Two upright plates of a bench pump each hold one bearing of its rotor. One member joins them, and it alone keeps the bearings in line and carries the front plate.

- The plates' facing sides are 92 mm apart.
- Both plates have two 4.5 mm holes for M4 x 16 screws, 13 mm apart on a level line, their heads seated 7.8 mm (rear) and 4.8 mm (front) from the joint. Midway between them are two 3.02 mm dowel holes, 4 mm deep, one 3 mm above the line and one 3 mm below.
- That midpoint is 27 mm right of the rotor axis and 3 mm below it. The rotor's discs turn within 15 mm of the axis.
- Someone may lean on the front plate with 70 N, straight above the rotor axis, 9 mm beyond this member's end.
- Wiped with ethanol.
- 500 pumps a year, one each.

The load bends the member with 70 x 101 = 7.1 N m at its rear end and twists it with 70 x 27 = 1.9 N m. I take a plain bar of 6061-T6, 22 mm wide and 12 high, milled to 92 mm and anodised. The width takes both screws side by side, and its near face stays 1 mm clear of the discs. Bending stress is about 14 MPa even through the end holes.

The joint decides more than the bar. The screws sit 6 mm above the lower edge, so each pulls 7,100 / 6 / 2 = about 590 N, which an M4 bears easily. Threads are 13 mm deep, more than the longest engagement of 11.2 mm.

Dowels are pressed in here, in holes 5.5 mm deep, and slip into the plates. They fix the bearings' line. If the screws' friction gave way, the twist would put 315 N on each pin, 45 MPa in shear.

The model, in build123d:

```python
"""Beam. The origin is the bar's middle, y points to the rear and z up; BEAM_AT, BEAM_SCREWS and BEAM_DOWELS are x and z from the rotor axis."""

from build123d import *

SPAN = 92
BEAM_AT, BEAM_W, BEAM_H = (27, -3), 22, 12
BEAM_SCREWS = [(BEAM_AT[0] + x, BEAM_AT[1]) for x in (-6.5, 6.5)]
DOWEL_D, DOWEL_L, BEAM_DOWELS = 3, 8, [(BEAM_AT[0], BEAM_AT[1] + z) for z in (-3, 3)]  # they line the two bearings up
UNC_4 = 2.85
PITCH = {2: 0.4, UNC_4: 0.635, 3: 0.5, 4: 0.7, 8: 1.25}
UP = (0, 0, 1)
BELOW = (Align.CENTER, Align.CENTER, Align.MAX)
CUT = Mode.SUBTRACT


def at(point, axis=UP, x=None):
    return Location(Plane(origin=point, z_dir=axis, x_dir=x))


def holes(places, d, depth):
    with Locations(*places):
        Cylinder(d / 2, depth, align=BELOW, mode=CUT)


def tapped(places, d, depth):
    """Blind threads, with the tap drill's run-out under them."""
    holes(places, d, depth)
    holes(places, d - PITCH[d], depth + 2.5 * PITCH[d])


with BuildPart() as beam:
    Box(BEAM_W, SPAN, BEAM_H)
    tapped([at((x - BEAM_AT[0], s * SPAN / 2, 0), (0, s, 0)) for x, _ in BEAM_SCREWS for s in (-1, 1)], 4, 13)
    holes([at((0, s * SPAN / 2, z - BEAM_AT[1]), (0, s, 0)) for _, z in BEAM_DOWELS for s in (-1, 1)], DOWEL_D, DOWEL_L / 2 + 1.5)

result = beam.part
```
